The fan of a clean bench hangs in a deck that parts the suction room from the pressure plenum below. Datum: fan axis at the deck's upper face; x to the right, y to the back.

- Side skins at x ±400 mm, back panel at y 243.8, ceiling sheet 142.8 mm below.
- Lamp leads leave the ceiling at y -235 and -285 and must be on the suction side.
- The fan, on a 270 mm square cradle, is lowered through the deck. It weighs 65 N and stands on four M4 mounts at x ±193, y ±140.
- Its foam seal on the deck measures 310 x 290 mm inside.
- Pressure difference: up to 340 Pa.
- Relay board: M3 screws at x 235 and 375, y -23 and 63, and at (301, 43).
- Ballast and capacitor: M4 screws at (235, -120), (375, -120) and (255, -44).
- Three M4 earth studs and one sealed lead, at the right.
- 1,000 a year.

The deck has to part two pressures and leave the lamp leads on the suction side. So it doesn't run through to the front. At y -190 it turns down to the ceiling and ends in a 20 mm foot, short of the leads. At the back a 20 mm lip turns down against the panel. Foot and lip give flat faces to weld, and the two bends stiffen an 800 mm span.

The opening is 300 x 280 mm. The cradle passes with 15 mm at the sides and 5 mm at front and back, and the foam lies 5 mm outside the edge.

The fan puts at most 65 / 4 = 16 N on each mount. The air lifts the deck with 340 x (0.8 x 0.434 - 0.3 x 0.28) = 90 N. I take 1.2 mm DC01, welded along its edges; how far it sags round the opening is to be tested.

All holes are laser cut flat, before bending. Press-in nuts, standoffs and studs give threads that the thin sheet can't. It is powder-coated after welding.

CAD program (OpenSCAD, mm):

```openscad
// Fan deck.

$fn = 96;

T = 1.2;
T_HEAVY = 2;
M = T / 2;
LIP = 20;
CLINCH_M3 = 4.2;
CLINCH_M4 = 5.4;
GROMMET_HOLE = 8;
STUD_M4 = 4;
TUBE = 30;
WIDTH = 860;
DEPTH = 680;
STAND_H = 555;
INNER = WIDTH - 2 * TUBE;
Z_STAND = 110;
Z_BASE = Z_STAND + STAND_H;
Z_SILL = Z_BASE + TUBE;
CHAMBER_H = 526;
Z_CEILING = Z_SILL + CHAMBER_H;
Y_FAN = 435;
Y_DECK = 245;
Z_DECK = 1365;
DECK_HOLE = [300, 280];
BOBBINS = [for (x = [-193, 193], y = [-140, 140]) [x, y]];
RELAY_BOARD_HOLES = concat([for (x = [-70, 70], y = [-43, 43]) [x, y]], [[-4, 23]]);
RELAY_BOARD_AT = [305, 20];
BALLAST_AT = [305, -120];
CAPACITOR_AT = [255, -66];
DECK_GROMMET = [376, 115];
DECK_EARTHS = [for (x = [380, 335, 290]) [x, 178]];  // the supply's earth has the first stud to itself
BALLAST_SCREWS = 140;
CAPACITOR_SCREW = 22;
eps = 0.01;

function unit(v) = v / norm(v);
function left(v) = [-v.y, v.x];
function reversed(list) = [for (i = [len(list) - 1 : -1 : 0]) list[i]];

// Right-angled bend from direction u to direction v, d to the left of the middle line.
function bend(p, u, v, r, d) =
    let (c = p + r * (v - u), rd = r - sign(cross(u, v)) * d, n = $fn / 4)
    [for (i = [0 : n]) c + rd * (sin(90 * i / n) * u - cos(90 * i / n) * v)];

// One face of the sheet, d to the left of its middle line.
function face(section, r, d) =
    let (n = len(section) - 1,
         dirs = [for (i = [0 : n - 1]) unit(section[i + 1] - section[i])])
    concat(
        [section[0] + d * left(dirs[0])],
        [for (i = [1 : n - 1]) each bend(section[i], dirs[i - 1], dirs[i], r, d)],
        [section[n] + d * left(dirs[n - 1])]
    );

// Bent sheet along x; the section is the (y, z) of its middle line.
module folded(section, length, t = T) {
    rotate([90, 0, 90])
        linear_extrude(length, center = true)
            polygon(concat(face(section, 1.5 * t, t / 2),
                           reversed(face(section, 1.5 * t, -t / 2))));
}

// Cutters for round holes through the sheet that lies on the XY plane.
module pierce(d, places, depth = T_HEAVY) {
    for (p = places)
        translate(p)
            cylinder(d = d, h = 2 * depth, center = true);
}

DECK_SECTION = [
    [Y_DECK - LIP - Y_FAN, Z_CEILING + T + M - Z_DECK],
    [Y_DECK - Y_FAN, Z_CEILING + T + M - Z_DECK],
    [Y_DECK - Y_FAN, -M],
    [DEPTH - T - M - Y_FAN, -M],
    [DEPTH - T - M - Y_FAN, -LIP]
];

function about(centre, places) = [for (p = places) centre + p];

DECK_SCREWS = concat(
    about(BALLAST_AT, [for (s = [-1, 1]) [s * BALLAST_SCREWS / 2, 0]]),
    about(CAPACITOR_AT, [[0, CAPACITOR_SCREW]])
);

difference() {
    folded(DECK_SECTION, INNER);
    translate([0, 0, -T - eps])
        linear_extrude(T + 2 * eps)
            offset(r = 10)
                square(DECK_HOLE - [20, 20], center = true);
    pierce(CLINCH_M4, concat(BOBBINS, DECK_SCREWS));
    pierce(CLINCH_M3, about(RELAY_BOARD_AT, RELAY_BOARD_HOLES));
    pierce(STUD_M4, DECK_EARTHS);
    pierce(GROMMET_HOLE, [DECK_GROMMET]);
}
```
